Needed, 5,000 times a year: a small pinion that turns freely on a servo's 1.96 mm steel shaft, at up to 3,900 rpm in grease. It stands on a bush's flange, which is height zero, and the shaft's own shoulder rests on it at 2.95 mm. A 49-tooth wheel with a 4.5 mm bore, 0.9 mm wide, sits round its lower end and brings in 0.08 N m at stall. At heights 1.3 to 2.5 mm it drives a wheel of 50 teeth, module 0.3, 20 degrees and shift -0.25, on an axis 9.7 mm away, at 3.57:1.

The ratio asks for 14 teeth, and a shift of +0.6 thickens their roots and brings the mesh to 9.7 mm. The root circle is then 3.81 mm, which leaves 0.89 mm of wall round the bore.

The pinion rubs on its shaft and on both ends, so it is case-hardened 16MnCr5. The bore is too small to grind. It is reamed to 2.03 mm, so that 0.07 mm of play is there to outlast the hardening. Both ends are ground, since the length of 2.95 mm sets the shaft's height.

The teeth run the whole length, so the hob passes straight through. Over the lowest 0.9 mm they are turned down to 4.525 mm; the wheel is pressed on there, against the shoulder left by the full teeth.

CAD program (CadQuery, mm):

```python
"""First pinion."""

from math import acos, cos, pi, radians, sin, tan
import cadquery as cq

LEAD_IN, THIN_LEAD_IN = 0.3, 0.15  # chamfers on seats, bores, shafts and spigots


class Gear:
    def __init__(self, module, teeth, shift, tip_d, z0, z1):
        self.module = module
        self.teeth = teeth
        self.shift = shift
        self.tip_d = tip_d
        self.z0 = z0  # underside in the servo
        self.z1 = z1  # top in the servo

    @property
    def width(self):
        return round(self.z1 - self.z0, 3)


PRESSURE_ANGLE = 20
BACKLASH = 0.02
FIRST_WHEEL = Gear(0.3, 49, -0.5, 15, 13.8, 14.7)
FIRST_PINION = Gear(0.3, 14, 0.6, 5.1, FIRST_WHEEL.z0, 16.75)
FIRST_SEAT_D = 4.5
FIRST_BORE_D = 2.03  # too small to grind, so it is reamed oversize, and keeps its play through hardening
WHEEL_FIT = 0.025  # ground teeth in a ground bore, which hold twice the stall torque or more


def polar(r, angle):
    return r * cos(angle), r * sin(angle)


def teeth_outline(gear):
    """Involute spur teeth with fully rounded roots, the first on +X."""
    alpha = radians(PRESSURE_ANGLE)
    pitch_r = gear.module * gear.teeth / 2
    base_r, tip_r, root_r = pitch_r * cos(alpha), gear.tip_d / 2, pitch_r - gear.module * (1.25 - gear.shift)
    thickness = gear.module * (pi / 2 + 2 * gear.shift * tan(alpha)) - BACKLASH
    start_r = max(base_r, root_r + 0.35 * gear.module)

    def half_angle(r):
        roll = acos(min(base_r / r, 1))
        return thickness / (2 * pitch_r) + tan(alpha) - alpha - tan(roll) + roll

    radii = [start_r + (tip_r - start_r) * f for f in (0, 0.2, 0.55, 1)]
    pitch = 2 * pi / gear.teeth
    outline = cq.Workplane("XY").moveTo(*polar(start_r, -half_angle(start_r)))
    for k in range(gear.teeth):
        middle = k * pitch
        rising = [polar(r, middle - half_angle(r)) for r in radii]
        falling = [polar(r, middle + half_angle(r)) for r in radii[::-1]]
        outline = (
            outline.spline(rising[1:], includeCurrent=True)
            .threePointArc(polar(tip_r, middle), falling[0])
            .spline(falling[1:], includeCurrent=True)
            .threePointArc(polar(root_r, middle + pitch / 2), polar(start_r, middle + pitch - half_angle(start_r)))
        )
    return outline.close()


def stepped_pinion(gear, wheel, wheel_bore):
    """Its teeth are turned down where the wheel is pressed on, and leave the wheel a shoulder."""
    r = (wheel_bore + WHEEL_FIT) / 2
    turned = (
        cq.Workplane("XZ")
        .polyline([(r - THIN_LEAD_IN, 0), (gear.tip_d, 0), (gear.tip_d, wheel.width), (r, wheel.width), (r, THIN_LEAD_IN)])
        .close()
        .revolve(360, (0, 0), (0, 1))
    )
    return teeth_outline(gear).extrude(gear.width).cut(turned)


result = (
    stepped_pinion(FIRST_PINION, FIRST_WHEEL, FIRST_SEAT_D)
    .faces(">Z")
    .workplane(origin=(0, 0, 0))
    .cskHole(FIRST_BORE_D, FIRST_BORE_D + 2 * LEAD_IN, 90)
)
```
